Measured from mid-stroke on the axis of its 15.875 mm anodised bore, this double-ended air piston moves up to 10.6 mm each way and turns a pinion (16 teeth, module 0.8, 20 degrees, 14.1 over the tips) whose axis passes 11.1 mm to one side; the rack's reference line lies 6.72 from that axis. An end plug stands at 33.7 on one side, a 19 mm bearing on the pinion's axis rises to 6.7 below the bore's axis, and at the other end a stop screw, its 4.8 mm flat point centred 2.8 mm off the bore's axis toward the pinion, strikes a 9.85 mm button, 2.9 long and standing 0.45 out, which needs a pocket for itself, a pad 2.7 thick when fitted, and a 0.8 mm wire ring for a 10 mm bore. It carries 137 N from the air at 6.9 bar and 875 N in a stop blow, takes 1/2 x 5/8 x 1/16 inch lip seals and 1 mm thick split guide rings, and must be held at mid-stroke by a gauge during assembly; 1,200 a year.

Moist air, hard teeth and a sliding fit suit 420 stainless: turned from bar, teeth cut and hardened, lands ground, then passivated.

Each end has a 15.5 mm head with one seal and one guide ring. The rings stand 0.15 mm proud, so steel stays off the anodised bore. Between the heads a 13 mm waist clears the bearing by 0.4 mm and carries 12 teeth. A gap lies exactly at the middle, which gives a definite mid-stroke position for meshing.

The length is 45.1 mm. At 10.6 mm of travel that leaves about 0.5 mm to the plug and to the pinion.

The pocket is 10 mm across and 5.15 deep, entirely within the head, with 1.4 mm of wall under the seal groove. Its mouth is chamfered 0.45 so that the off-centre stop screw still misses the rim if a blow drives the button flush. The plug end has an M3 thread in its lathe centre and a 2 mm pin hole, which together hold the piston square on the gauge.

The model, in build123d:

```python
"""Piston rack."""

from math import pi, radians, tan
from build123d import *

DRILL_POINT = 118
M3 = (3, 0.5, 2.5)
LEAD_IN = 0.3
BORE_Y = 11.1
MODULE = 0.8
TEETH = 16
PRESSURE_ANGLE = 20
SHIFT = 0.4
PITCH_R = MODULE * TEETH / 2
TOOTH_PITCH = pi * MODULE
PISTON_D = 15.5  # the guide rings stand proud of these lands, so that only they and the seals touch the bore
PISTON_L = 45.1
PISTON_NOSE_D = 15
SEAL_GROOVE = (18.1, 1.85, 12.8)  # from the middle, width, diameter
GUIDE_GROOVE = (20.65, 1.3, 13.8)
RACK_LINE = BORE_Y - PITCH_R - SHIFT * MODULE
RACK_FLAT = RACK_LINE + MODULE
RACK_FLAT_L = 34.6
RACK_D = 13  # the waist between the heads, clear of the lower bearing
RACK_GAPS = 13
GAUGE_THREAD = (5, 6.5, 3.6)  # M3 in the lathe centre: depth tapped, depth drilled, diameter of the centre
GAUGE_PIN = (3.5, 2, 2.2)  # toward the teeth, diameter, depth
WIRE = 0.8
WIRE_GROOVE_W = 0.9
WIRE_EDGE = 1.2  # from the wire's middle to the end face, if the mouth's chamfer is LEAD_IN; the deeper one here adds 0.15
POCKET_D = 10
POCKET_CORNER = 0.9
POCKET_MOUTH = 0.45  # a chamfer that clears the stop screw's point when the button gives
PAD_FITTED = 2.7
BUTTON_L = 2.9
BUTTON_PROUD = 0.45
BUTTON_X = PISTON_L / 2 + BUTTON_PROUD - BUTTON_L
POCKET_X = BUTTON_X - PAD_FITTED
BUTTON_RING_X = PISTON_L / 2 - WIRE_EDGE - (POCKET_MOUTH - LEAD_IN)


def point_length(d):
    """Length of a twist drill's point."""
    return d / 2 / tan(radians(DRILL_POINT / 2))


def half_section(*corners):
    """Half of a round piece's section, from (diameter, z) corners."""
    with BuildSketch(Plane.XZ) as section:
        Polygon(*[(d / 2, z) for d, z in corners], align=None)
    return section.sketch


def drilling(at, along, d, depth, clear=0):
    """The room that a twist drill leaves, full size from `clear` before `at` to `depth` beyond it."""
    with BuildPart() as room:
        revolve(half_section((0, -clear), (d, -clear), (d, depth), (0, depth + point_length(d))), Axis.Z)
    return Plane(at, z_dir=along) * room.part


def wire_groove(bore, middle):
    """Corners of a snap ring's groove, going into the bore toward -z; the wire lies against its outer wall."""
    outer = middle + WIRE / 2
    return [(bore, outer), (bore + WIRE, outer), (bore + WIRE, outer - WIRE_GROOVE_W), (bore, outer - WIRE_GROOVE_W)]


end, head_x = PISTON_L / 2, RACK_FLAT_L / 2
seal_x, seal_w, seal_d = SEAL_GROOVE
guide_x, guide_w, guide_d = GUIDE_GROOVE
slope = tan(radians(PRESSURE_ANGLE))
gap_half = TOOTH_PITCH / 4
tapped, drilled, centre_d = GAUGE_THREAD
pin_y, pin_d, pin_depth = GAUGE_PIN
with BuildPart() as piston:
    with BuildSketch():
        Polygon(*[(x, d / 2) for d, x in (
            (0, 0), (0, end), (PISTON_NOSE_D - 2 * LEAD_IN, end), (PISTON_NOSE_D, end - LEAD_IN),
            (PISTON_NOSE_D, guide_x + guide_w), (guide_d, guide_x + guide_w), (guide_d, guide_x), (PISTON_D, guide_x),
            (PISTON_D, seal_x + seal_w), (seal_d, seal_x + seal_w), (seal_d, seal_x), (PISTON_D, seal_x),
            (PISTON_D, head_x + LEAD_IN), (PISTON_D - 2 * LEAD_IN, head_x), (RACK_D, head_x), (RACK_D, 0))], align=None)
        mirror(about=Plane.YZ)
    revolve(axis=Axis.X)

    # plug end: tapped lathe centre and pin hole for the setting gauge
    add(drilling((-end, 0, 0), (1, 0, 0), M3[2], drilled), mode=Mode.SUBTRACT)
    with Locations(Plane((-end, 0, 0), z_dir=(-1, 0, 0))):
        CounterSinkHole(M3[0] / 2, centre_d / 2, tapped, 60)
    add(drilling((-end, pin_y, 0), (1, 0, 0), pin_d, pin_depth), mode=Mode.SUBTRACT)

    # stop end: the bumper's pocket
    revolve(Plane.YZ * half_section(
        (0, end), (POCKET_D + 2 * POCKET_MOUTH, end), (POCKET_D, end - POCKET_MOUTH), *wire_groove(POCKET_D, BUTTON_RING_X),
        (POCKET_D, POCKET_X + POCKET_CORNER), (POCKET_D - 2 * POCKET_CORNER, POCKET_X), (0, POCKET_X)), Axis.X, mode=Mode.SUBTRACT)

    with BuildSketch():
        with Locations((0, RACK_FLAT)):
            Rectangle(RACK_FLAT_L, PISTON_D, align=(Align.CENTER, Align.MIN))
        with Locations((0, RACK_LINE)):
            with GridLocations(TOOTH_PITCH, 0, RACK_GAPS, 1):
                Polygon(*[(way * (gap_half + slope * y), y) for way, y in ((-1, -1.25 * MODULE), (1, -1.25 * MODULE), (1, 1.25 * MODULE), (-1, 1.25 * MODULE))], align=None)
    extrude(amount=PISTON_D, both=True, mode=Mode.SUBTRACT)

result = piston.part
```
